A circuit breaker stays latched because the tail of a steel latch is caught on a small catch carried by the plastic trip bar. Turning the bar lets the tail go. Datum: the bar's axis; x toward the latch, z up, bar at rest.

- The tail is 1.52 mm thick and comes down from above to z -0.5. Its holding face is at x 7, and it pushes away from the bar with 19 N.
- The catch must overlap the tail by 0.9 to 1 mm in height.
- The bar turns 13°, moving the catch down.
- On reset the tail comes from the far side, pushes the catch down and runs 1.6 mm past it toward the bar.
- The bar's body around the axis reaches from x -3.1 to 2.6 and is 10 mm wide and 3.4 mm thick. It must hold the catch without play.
- Contact faces are greased and must last 10,000 operations.
- Make 200,000 a year.

Plastic would wear under a 19 N edge that slides off at each trip, so the catch is a separate steel plate. It is blanked from 0.91 mm 16MnCr5, case hardened and zinc plated, and the bar is moulded round it.

The tail drops into a window, 4 x 3.2 mm, whose outer edge at x 7 holds it. With the plate centred on the axis, its top is at z 0.455, so the overlap is 0.455 + 0.5 = 0.95 mm. A 13° turn lowers the edge by 7 x sin 13° = 1.6 mm, enough to free the tail. The window's length gives the tail room to run past the edge on reset.

The strip beyond the window is 2 mm wide. As a beam over 3.2 mm it sees 19 x 3.2 / 4 / (0.91 x 2² / 6) = 25 N/mm², which is low.

The other end lies 4.6 mm deep in the bar. Plastic fills a 2 mm hole there and locks the plate in place.

The model, in CadQuery:

```python
"""Latch plate. Here x runs away from the latch, so the holding edge is at x -7."""

import cadquery as cq

THIN = 0.91
LATCH_AT = cq.Vector(26, 42.5)
TRIP_BAR_AT = cq.Vector(32, 34.5)
LATCH_TAIL = cq.Vector(-1, -8.5)

edge = (LATCH_AT + LATCH_TAIL - TRIP_BAR_AT).x
window = (
    cq.Workplane("XY")
    .center(edge + 2, 0)
    .box(4, 3.2, THIN)
    .edges("|Z")
    .fillet(0.4)
)
plate = (
    cq.Workplane("XY")
    .center(edge / 2, 0)
    .box(4 - edge, 7, THIN)
    .edges("|Z")
    .fillet(0.6)
    .cut(window)
    .faces(">Z")
    .workplane(origin=(-0.4, 0, 0))
    .hole(2)
)

result = plate
```
